If two supply phases are swapped, the pump runs backward. The fitter jogs the motor and compares its turning with a mark on top of it. Please design that mark.

It goes on the motor's painted steel shell, 168 mm in outside diameter and 202 mm long. The shaft turns clockwise, seen from the fan end, so on top the mark must point toward the conduit box. A lifting nut with a 22 mm flange sits on the top line, 31 mm from the fan end. The mark belongs between that flange and the shell's far end, within 30° of the top.

The surface may reach about 80 °C and sees condensation and splashes. There is no load. One per motor makes 3,000 a year.

An arrow that runs round the shell shows the direction without words. It is PET film, 0.2 mm thick with its adhesive, which stands 80 °C and damp. Being so thin, it bends to the 84 mm radius by hand and needs no forming. A laser cuts the outline.

The arrow is 40 mm long, measured straight across, and so covers about 14° to each side of its middle. That keeps all of it near the top, where the fitter sees both ends at once. The head is 14 mm long and 13 mm wide on a shaft 6 mm wide. At more than twice the shaft's width, the head leaves no doubt which end is the tip.

Along the motor the arrow takes up only those 13 mm, so it fits easily beside the lifting nut.

The part in CadQuery (millimetres):

```python
"""Rotation arrow, for the top of the motor: clockwise, seen from the fan.

It is drawn about the motor's axis, with Z toward the fan end. Its middle is on +X, which goes on top,
and its tip points to -Y, the conduit box's side.
"""

import cadquery as cq

FILM = 0.2
ROTATION_ARROW = (40, 6, 14, 13)
MOTOR_D = 168


def ring(bore, outside, length):
    return cq.Workplane("XY").circle(outside / 2).circle(bore / 2).extrude(length)


def arrow_corners(length, width, head_length, head_width):
    """As (across, along), from the tip."""
    barb = head_length - length / 2
    return [
        (0, -length / 2),
        (head_width / 2, barb),
        (width / 2, barb),
        (width / 2, length / 2),
        (-width / 2, length / 2),
        (-width / 2, barb),
        (-head_width / 2, barb),
    ]


size = ROTATION_ARROW
diameter = MOTOR_D

arrow = (
    ring(diameter, diameter + 2 * FILM, 2 * size[-1])
    .translate((0, 0, -size[-1]))
    .intersect(cq.Workplane("ZY").polyline(arrow_corners(*size)).close().extrude(-diameter))
)

result = arrow
```
